This is the upper shell of a small signal module on a servo motor; it encloses a circuit board and presents a sealed socket. z is up from the joint with the module's floor, x across, y lengthwise from the socket's face.

- Floor: 27 wide, 60 long behind the socket's face and 3 ahead of it. A seal, in a groove 1.6 wide, runs 1.6 mm inside the sides and the rear and 1.6 mm behind the socket's face, and cuts across the corners inside the screws. M2 screws come from below at x ±10.9, y 2.6 and 57.4, and reach 4.2 deep.
- Jack on the board: 15.8 wide, z 9.1 to 22.7, standing 1 mm out of the face. The shell is slid over it, lifted by 0.5 mm.
- Cable plug: its hood seats on a collar 20.6 square, radius 6, 3 long, centred at z 15.6. It locks behind a lug at each side, 3 wide, 0.9 proud, 1.5 long.
- Dust cap, on the collar while no plug is: 23.4 square, radius 8.

Nothing above z 40. The board needs screening. IP64, about 100 °C, 20,000 a year.

The plug's collar decides the process: a 1.1 mm wall with small, sharp lugs. Zinc die-casts that in one piece, with a slide for collar and window, and the metal shell also screens the board. The 1.5 mm gaps behind the lugs are undercut for that slide, so the die half that forms the shell's outside fills them, and draws up past the collar's flat sides once the slide is out.

The walls are 2.5 mm at the joint, which covers the seal, and the roof is 2 mm. The shell is 28 mm high, and its draft is small because zinc releases easily.

Inside, the corners are cut off at an angle. That leaves metal for the four M2 holes, threaded 5 mm deep, and the seal passes inside them.

The window is about 16.3 by 14.6 mm at its narrowest. It gives the jack 0.2 mm at each side, and in height the 0.5 mm by which the shell is lifted as it slides on. Below the socket the shell steps forward 3 mm with the floor, hollowed to a saddle 23.8 mm square. That clears the dust cap by 0.2 mm, and leaves 1.6 mm under the collar for the wall of the plug's hood.

The part in build123d (millimetres):

```python
"""Module case. Here the joint with the floor lies at z = 6, and the socket's face at y = -46.5."""

from functools import cache
from math import cos, radians, tan
from build123d import *

LEAD = 0.5  # lead-in chamfers
MODULE_W, MODULE_FRONT, MODULE_H, MODULE_R = 27, 46.5, 34, 1
MODULE_L = MODULE_FRONT + MODULE_W / 2
MODULE_MID = MODULE_W / 2 - MODULE_L / 2
FLOOR_H = 6
CASE_WALL, CASE_SCREW_IN, CASE_THREAD, CASE_DRILL = 2.5, 2.6, 5, 6
CASE_SCREWS = [(sx * (MODULE_W / 2 - CASE_SCREW_IN), MODULE_MID + sy * (MODULE_L / 2 - CASE_SCREW_IN)) for sx, sy in ((1, 1), (-1, 1), (-1, -1), (1, -1))]
LEDGE_L, LEDGE_H = 3, 4.8  # floor and case stand forward under the socket
SOCKET_Z, COLLAR_W, COLLAR_R, COLLAR_L, COLLAR_WALL = 21.6, 20.6, 6, 3, 1.1  # the hood of a sealed DRIVE-CLiQ plug seats on this collar
CATCH_W, CATCH_H, CATCH_L = 3, 0.9, 1.5  # and locks behind a lug at each side
CAP_W = 23.4
CAP_R = 8
JACK_W = 15.8
JACK_H = 13.6
JACK_PLAY = 0.3
CASE_LIFT = 0.5
TAP_DRILL = {2: 1.6, 2.5: 2.05, 3: 2.5, 4: 3.3, 5: 4.2}


def rectangle(wide, long, radius=0, x=0, y=0):
    return [(x + sx * wide / 2, y + sy * long / 2, radius) for sx, sy in ((1, 1), (-1, 1), (-1, -1), (1, -1))]


def bends(corners):
    """Each corner, anticlockwise: its point, the way in, the angle it turns by and its radius."""
    area = sum(a[0] * b[1] - a[1] * b[0] for a, b in zip(corners, [*corners[1:], corners[0]]))
    corners = corners if area > 0 else corners[::-1]
    points = [Vector(*c[:2]) for c in corners]
    for k, at in enumerate(points):
        way = (at - points[k - 1]).normalized()
        yield at, way, way.get_signed_angle(points[(k + 1) % len(points)] - at, Vector(0, 0, 1)), (*corners[k], 0)[2]


def outline(corners, plane=Plane.XY, inset=0):
    """A sketch through corners (x, y), or (x, y, radius) where they are rounded; its sides are moved in by inset."""
    runs = []
    for at, way, turn, radius in bends(corners):
        at += way.rotate(Axis.Z, 90 + turn / 2) * inset / cos(radians(turn / 2))
        reach = radius and radius * tan(radians(abs(turn) / 2)) - inset * tan(radians(turn / 2))
        runs.append((at - way * reach, at + way.rotate(Axis.Z, turn) * reach, way))
    with BuildSketch(plane) as sketch:
        with BuildLine():
            for k, (start, end, way) in enumerate(runs):
                if (start - runs[k - 1][1]).length > 1e-5:
                    Line(runs[k - 1][1], start)
                if (end - start).length > 1e-5:
                    TangentArc(start, end, tangent=way)
        make_face()
    return sketch.sketch


def drafted(corners, z0, z1, draft, plane=Plane.XY):
    """An outline at z0, drawn to z1 with its sides leaning in by the draft."""
    with BuildPart() as body:
        loft([outline(corners, plane.offset(z0)), outline(corners, plane.offset(z1), abs(z1 - z0) * tan(radians(draft)))], ruled=True)
    return body.part


def profile(corners):
    """The half section (r, z) of a round piece."""
    return outline(corners, Plane.XZ)


def round_body(corners):
    with BuildPart() as body:
        revolve(profile(corners), Axis.Z)
    return body.part


def tapped(size, thread, depth):
    """A blind tapped hole down from z = 0."""
    core = TAP_DRILL[size] / 2
    return round_body([(0, 0), (size / 2, 0), (size / 2, -thread), (core, -thread), (core, -depth), (0, -depth - 0.6 * core)])


def module_corners(inset):
    """The module's inside: its corners are cut off for the screws."""
    x, y = MODULE_W / 2 - inset, MODULE_L / 2 - inset
    cut, radius = (inset + 4.6) / cos(radians(45)) - 2 * inset, 5 - inset
    half = [(x, cut - y), (x, y - cut), (x - cut, y), (cut - x, y)]
    return [(way * u, MODULE_MID + way * v, radius) for way in (1, -1) for u, v in half]


SOCKET_FACE = Plane((0, -MODULE_FRONT, SOCKET_Z), x_dir=(1, 0, 0), z_dir=(0, -1, 0))


def case_room():
    with BuildPart() as room:
        add(drafted(module_corners(CASE_WALL), FLOOR_H, MODULE_H - 2, 1.15))
        fillet(room.edges().group_by(Axis.Z)[-1], 1)
    return room.part


@cache
def module_case_casting():
    collar, inside, window = rectangle(COLLAR_W, COLLAR_W, COLLAR_R), COLLAR_W - 2 * COLLAR_WALL, rectangle(JACK_W + JACK_PLAY, JACK_H + JACK_PLAY + CASE_LIFT, 0.4)
    with BuildPart() as casting:
        # the ledge, with a saddle for the cap or the plug's hood
        add(drafted(rectangle(MODULE_W, MODULE_L + LEDGE_L, MODULE_R, y=MODULE_MID - LEDGE_L / 2), FLOOR_H, FLOOR_H + LEDGE_H, 0.6))
        add(drafted(rectangle(CAP_W + 0.4, CAP_W + 0.4, CAP_R), -0.5, LEDGE_L + 1, -2, SOCKET_FACE), mode=Mode.SUBTRACT)
        add(drafted(rectangle(MODULE_W, MODULE_L, MODULE_R, y=MODULE_MID), FLOOR_H, MODULE_H, 0.6))
        fillet(casting.edges().group_by(Axis.Z)[-1], 0.5)
        # sealing collar with its lead-in and two lugs, and the window that the jack stands in
        extrude(outline(collar, SOCKET_FACE.offset(-0.5)), COLLAR_L + 0.5 - LEAD)
        add(drafted(collar, COLLAR_L - LEAD, COLLAR_L, 30, SOCKET_FACE))
        extrude(outline(rectangle(COLLAR_W + 2 * CATCH_H, CATCH_W, 0.4), SOCKET_FACE.offset(COLLAR_L - CATCH_L)), CATCH_L)
        add(drafted(rectangle(inside, inside, COLLAR_R - COLLAR_WALL), -0.4, COLLAR_L + 1, -2, SOCKET_FACE), mode=Mode.SUBTRACT)
        add(drafted(window, -6, 0, -1.5, SOCKET_FACE), mode=Mode.SUBTRACT)
        add(case_room(), mode=Mode.SUBTRACT)
    return casting.part


with BuildPart() as case:
    add(module_case_casting())
    with Locations(*[Location((*at, FLOOR_H), (180, 0, 0)) for at in CASE_SCREWS]):
        add(tapped(2, CASE_THREAD, CASE_DRILL), mode=Mode.SUBTRACT)

result = case.part
```
